At the tip of a sewer crawler's laser profiler, a cone mirror throws the beam out sideways as a full ring through a glass tube, and this piece closes the tube and holds the mirror. The tube is 26 mm outside with a 3 mm wall; measured back from its front end, the light leaves between 10 and 14 mm, and nothing may stand in it; the mirror is a rod of 8 mm diameter, 18 mm long, on the tube's axis, with its tip 14 mm back. The tip meets roots and pipe joints first and goes 10 m under water, on 150 crawlers a year.

Any rib from the housing would shade the ring, so the glass alone must carry this cap. It is bonded over the tube's end. The socket is 26.1 mm wide and 8 mm deep, which gives 650 mm² of bond and still ends 2 mm before the light. Water at 10 m presses the cap onto the glass with only 0.1 MPa × 531 mm² = 53 N.

The mirror's rear end stands 4 mm ahead of the tube's end. An 8.1 mm hole, 4 mm deep in the socket's floor, receives it, and the hole's bottom sets the tip's place.

I turn the cap from 6061 and anodise it. One chucking cuts socket and hole together, which keeps the mirror on the tube's axis. In front 5 mm of solid metal takes the knocks, and a 6 mm chamfer on the 30 mm outside lets it slide off roots and joints.

CAD program (CadQuery, mm):

```python
"""Laser cap. Bonded on the thick glass tube, so that nothing stands in the ring of light.

z = 0 is the cap's rear rim and z runs forward; the tube's front end lies at z = 8.
LASER_L, MIRROR_TIP and CAP_AT are measured from the rear of the laser head, whose housing ends at LASER_L and holds the tube's rear 8 mm.
"""

import cadquery as cq

LEAD = 0.5
LASER_D = 30
GLASS_D = 26
GLASS_L = 26
GLASS_SEAT = 8
LASER_L = 160
MIRROR_TIP, MIRROR_L, CAP_L = LASER_L + 4, 18, 17

CAP_AT = LASER_L + GLASS_L - 2 * GLASS_SEAT
MIRROR_SEAT = MIRROR_TIP + MIRROR_L - CAP_AT

cap = (
    cq.Workplane("XY")
    .circle(LASER_D / 2)
    .extrude(CAP_L)
    .faces(">Z")
    .edges()
    .chamfer(6)
    .faces("<Z")
    .edges()
    .chamfer(LEAD)
    .faces("<Z")
    .workplane()
    .cboreHole(2 * 4.05, GLASS_D + 2 * 0.05, GLASS_SEAT, MIRROR_SEAT)
    .faces("<Z")
    .edges(cq.selectors.RadiusNthSelector(0))
    .chamfer(0.3)
)

result = cap
```
